One press must free the dust bin of a floor robot; pushed home, the bin must lock by itself. The part rides on the bin and hinges at its rear.

Datum is the hinge axis, x forward toward the robot, z up, in mm. The hinge seats are slots 3.5 wide, from 5.25 to 8.2 each side of the middle. They are open above, and ribs of the panel shut them at z 1.8. The finger hole is 30.6 across, centred at x 24.3, with the panel's surface at z 10.8. A spring 6.4 across stands there on a floor at z -5.6, in a ring 9.4 across and 1.8 high; it is 14.1 long at rest and gives 4 N, or 5 N pressed. In front the part passes a notch 11.8 wide whose top, at z 1.6, is its upper stop.

The robot's fixed rib has its front face at x 46.5 and its lower edge at z 3.6. Someone may lift the whole robot by the bin: 30 N on the catch. 50,000 a year.

Button, hinge and hook can be one ABS moulding, as the hinge only turns a few degrees. A 3.2 mm bar drops into the seats. A round button, about 29 mm across, fills the hole with 0.8 mm of gap. It is hollow with a 2.3 mm top, and a tube inside holds the spring upright.

A 10 x 3.2 mm arm runs forward to x 55 and carries the hook. The hook overlaps the rib by 2.6 mm. The arm's end can sink 4 mm to the floor, which lowers the hook by 4 x 46.6 / 55 = 3.4 mm, so it clears by 0.8 mm. A front ramp of about 32 degrees pushes the hook down as the bin slides home.

A 30 N pull acts about 4.9 mm above the hinge and tips the hook down with 147 N mm. The spring holds 4 x 24.3 = 97 N mm, and friction on the hook's upright face must hold the rest. At a coefficient of 0.2 it gives 280 N mm.

The model, in CadQuery:

```python
"""Release button. The origin is on the floor under the robot's middle; the brief's hinge axis lies at x -140, z 69.1."""

import math
import cadquery as cq

STEEP = 0.55  # degrees: on tall ribs and posts
THIN = 2.0
FOAM_T = 3
CORNER_R = 1
DOME_R, DOME_X, DOME_Z = 2000, -25, 84.5  # radius and apex
RECESS_DEPTH = 2.5
BIN_TOP = 59.5
BIN_LID_Z = BIN_TOP + FOAM_T - 1
RELEASE_X, RELEASE_D = -115.7, 29
RELEASE_GAP, CATCH_X, CATCH_Z, RELEASE_SPRING_D = 4, -93.5, 72.7, 6.4
RELEASE_ARM_W, RELEASE_ARM_T, RELEASE_PIVOT_X, HOOK_END_X = 10, 3.2, -140, -85  # the button swings on a bar at its tail
FAN_COVER_Z = BIN_LID_Z + THIN
RELEASE_Z = FAN_COVER_Z + RELEASE_GAP
PIVOT_BAR_L = 2 * (RELEASE_ARM_W / 2 + 3.2)


def tan(degrees):
    return math.tan(math.radians(degrees))


def peg(z0, z1, tip, draft=STEEP):
    """Round boss or cored hole on the button's axis from z0, narrowing to the diameter tip at z1."""
    high = abs(z1 - z0)
    cone = cq.Solid.makeCone(
        tip / 2 + high * tan(draft), tip / 2, high, cq.Vector(RELEASE_X, 0, z0), cq.Vector(0, 0, z1 - z0)
    )
    return cq.Workplane(obj=cone)


def dome_height(x, y=0):
    return DOME_Z - ((x - DOME_X) ** 2 + y**2) / (2 * DOME_R)


def dome(drop=0):
    """All that lies under the robot's domed top around the button, lowered by drop."""
    steps = range(-20, 21, 5)
    net = [
        [cq.Vector(RELEASE_X + i, j, dome_height(RELEASE_X + i, j) - drop) for j in steps]
        for i in steps
    ]
    surface = cq.Face.makeSplineApprox(net, tol=1e-4, minDeg=3, maxDeg=5)
    return cq.Workplane(obj=cq.Solid.extrudeLinear(surface, cq.Vector(0, 0, -70)))


top = dome_height(RELEASE_X) - RECESS_DEPTH
ceiling = top - 2.3
nose, rise = CATCH_X + 0.15, CATCH_Z + 2.6

button = peg(RELEASE_Z, top + 2, RELEASE_D - 0.15).intersect(dome(RECESS_DEPTH))
button = button.faces(">Z").edges().fillet(0.7)
button = button.cut(peg(RELEASE_Z, ceiling, RELEASE_D - 3.8))

# spring tube, tail with its bar, and ramped hook
button = button.union(peg(ceiling, RELEASE_Z, RELEASE_SPRING_D + 3))
button = (
    button.edges()
    .filter(lambda e: e.geomType() == "CIRCLE" and abs(e.Center().z - ceiling) < 0.01)
    .fillet(CORNER_R)
)
button = button.cut(peg(RELEASE_Z, ceiling, RELEASE_SPRING_D + 0.4))

for x0, x1 in (
    (RELEASE_PIVOT_X, RELEASE_X - RELEASE_D / 2 + 1.6),
    (RELEASE_X + RELEASE_D / 2 - 1.6, HOOK_END_X),
):
    arm = cq.Workplane("XY").box(x1 - x0, RELEASE_ARM_W, RELEASE_ARM_T, centered=(False, True, False))
    button = button.union(arm.translate((x0, 0, RELEASE_Z)))

bar = (
    cq.Workplane("XZ", origin=(RELEASE_PIVOT_X, PIVOT_BAR_L / 2, RELEASE_Z + RELEASE_ARM_T / 2))
    .circle(RELEASE_ARM_T / 2)
    .extrude(PIVOT_BAR_L)
)
button = button.union(bar)

ramp = (
    cq.Workplane("XZ", origin=(0, 3, 0))
    .polyline([
        (nose - 1, RELEASE_Z),
        (nose + 8, RELEASE_Z),
        (nose + 8, RELEASE_Z + RELEASE_ARM_T + 0.2),
        (nose + 0.9, rise),
        (nose - 1, rise),
    ])
    .close()
    .extrude(6)
)
hook = (
    cq.Workplane("XY", origin=(nose + 7.95 / 2, 0, RELEASE_Z + 2))
    .rect(8.05, 3.2)
    .extrude(rise + 1 - (RELEASE_Z + 2), taper=STEEP)
    .intersect(ramp)
)
button = button.union(hook)

result = button
```
